The user turns this front sleeve of a drill chuck by hand, and its inside wedges three jaws onto the drill.

Measured back from its front face:
- Jaws: their backs slope at 20 degrees to the axis and are rounded to an 11 mm radius. The line of their backs meets the front face 11 mm from the axis. They slide through the front opening. Wide open, their heels reach 22.2 mm from the axis, between about 29 and 37 mm back.
- A slotted guide fills the space between the jaws, to 41 mm diameter.
- Rear shell: external thread M44x1 right hand from 42 to 49.5 mm; a ground 44.48 mm register from 51.5 to 54.5 mm; a shoulder of 47.5 mm diameter at 54.5 mm.

Loads: up to 25 kN forward from the jaws, 10 N m by hand, and 130 N m when tightened on the shell. It must come off to change jaws. At most 55 mm across. Oil, chips and damp. Yearly need: 8,000.

The jaws rub hard on the inside while the rear must hold a thread. I turn the part from 42CrMo4, induction-harden only the cone end, and leave the thread soft. The cone and the 44.5 mm register are ground in one holding, so the jaws close on the shell's axis.

The cone opens from 22 mm at the face at 20 degrees a side until it meets a 44.5 mm bore. That bore clears the jaws' heels and the threading tool. The nose is 39 mm across, which leaves about 8 mm of wall at the mouth.

The thinnest wall that carries the jaws' thrust lies between cone and thread. Under the knurl it is 2.4 mm, an area of about 354 mm², so 25 kN gives 71 MPa.

The barrel is 50 mm across with almost 27 mm of diamond knurl. At that diameter 10 N m takes 400 N of finger force. The outside is blackened, apart from the ground nose.

CAD program (CadQuery, mm):

```python
"""Hood."""

from math import cos, pi, radians, sin, tan
import cadquery as cq

EDGE = 0.3
KNURL_PITCH, KNURL_ANGLE, KNURL_DEPTH = 1.2, 30, 0.35  # diamond knurl, rolled into the hood's barrel
HOOD_D, HOOD_L = 50, 54.5
NOSE_D, NOSE_L, NOSE_EDGE = 39, 17.5, 0.6
BAND_D, KNURL_Z, KNURL_EDGE = 48.5, 26, 1
BARREL_Z = KNURL_Z + (HOOD_D - BAND_D) / 2
MOUTH_D = 22
CONE = 20  # degrees a side
SLOPE = tan(radians(CONE))
HOOD_BORE, RAMP = 44.5, 0.5  # room for the jaws' heels and the threading tool
THREAD_D = 44
THREAD_Z = 42
REGISTER_D, REGISTER_Z = 44.5, HOOD_L - 3  # centres the hood's cone on the shell


def cone_z(r):
    return (r - MOUTH_D / 2) / SLOPE


def knurled(part, d, start, end):
    """The part with rows of diamonds raised on its diameter d, between two heights."""
    teeth, rows = round(pi * d / KNURL_PITCH), round((end - start) * tan(radians(KNURL_ANGLE)) / KNURL_PITCH)
    step, core_r = (end - start) / rows, d / 2 - 2 * KNURL_DEPTH

    def node(i, j):  # tips and roots alternate both ways
        r, angle = d / 2 - KNURL_DEPTH * ((i + j) % 2), pi * i / teeth
        return cq.Vector(r * cos(angle), r * sin(angle), step * j / 2)

    flanks = [[node(i, j), node(i + a, j), node(i, j + b)] for j, b in ((0, 1), (1, -1), (1, 1), (2, -1)) for i in range(j % 2, 2 * teeth, 2) for a in (1, -1)]
    ends = [[node(i, j) for i in range(2 * teeth)] for j in (0, 2)]
    faces = [cq.Face.makeFromWires(cq.Wire.makePolygon(points, close=True)) for points in flanks + ends]
    core = cq.Workplane("XY").circle(core_r).extrude(end - start)
    row = cq.Workplane(obj=cq.Solid.makeSolid(cq.Shell.makeShell(faces))).cut(core).solids().val()
    band = cq.Workplane("XY", origin=(0, 0, start)).circle(d).circle(core_r).extrude(end - start)
    diamonds = [row.moved(cq.Location((0, 0, start + n * step))) for n in range(rows)]
    return cq.Workplane(obj=part.cut(band).solids().val().fuse(*diamonds, glue=True))


hood = (
    cq.Workplane("XZ")
    .polyline([
        (MOUTH_D / 2 + EDGE, 0), (NOSE_D / 2 - NOSE_EDGE, 0), (NOSE_D / 2, NOSE_EDGE), (BAND_D / 2, NOSE_L), (BAND_D / 2, KNURL_Z),
        (HOOD_D / 2, BARREL_Z), (HOOD_D / 2, HOOD_L - KNURL_EDGE), (HOOD_D / 2 - KNURL_EDGE, HOOD_L),
        (REGISTER_D / 2 + EDGE, HOOD_L), (REGISTER_D / 2, HOOD_L - EDGE),
        (REGISTER_D / 2, REGISTER_Z - RAMP), (THREAD_D / 2, REGISTER_Z - RAMP - (REGISTER_D - THREAD_D) / 2), (THREAD_D / 2, THREAD_Z),
        (HOOD_BORE / 2, THREAD_Z - RAMP), (HOOD_BORE / 2, cone_z(HOOD_BORE / 2)),
        (MOUTH_D / 2 + EDGE * sin(radians(CONE)), EDGE * cos(radians(CONE))),
    ])
    .close()
    .revolve(360, (0, 0, 0), (0, 1, 0))
)

result = knurled(hood, HOOD_D, BARREL_Z, HOOD_L - KNURL_EDGE)
```
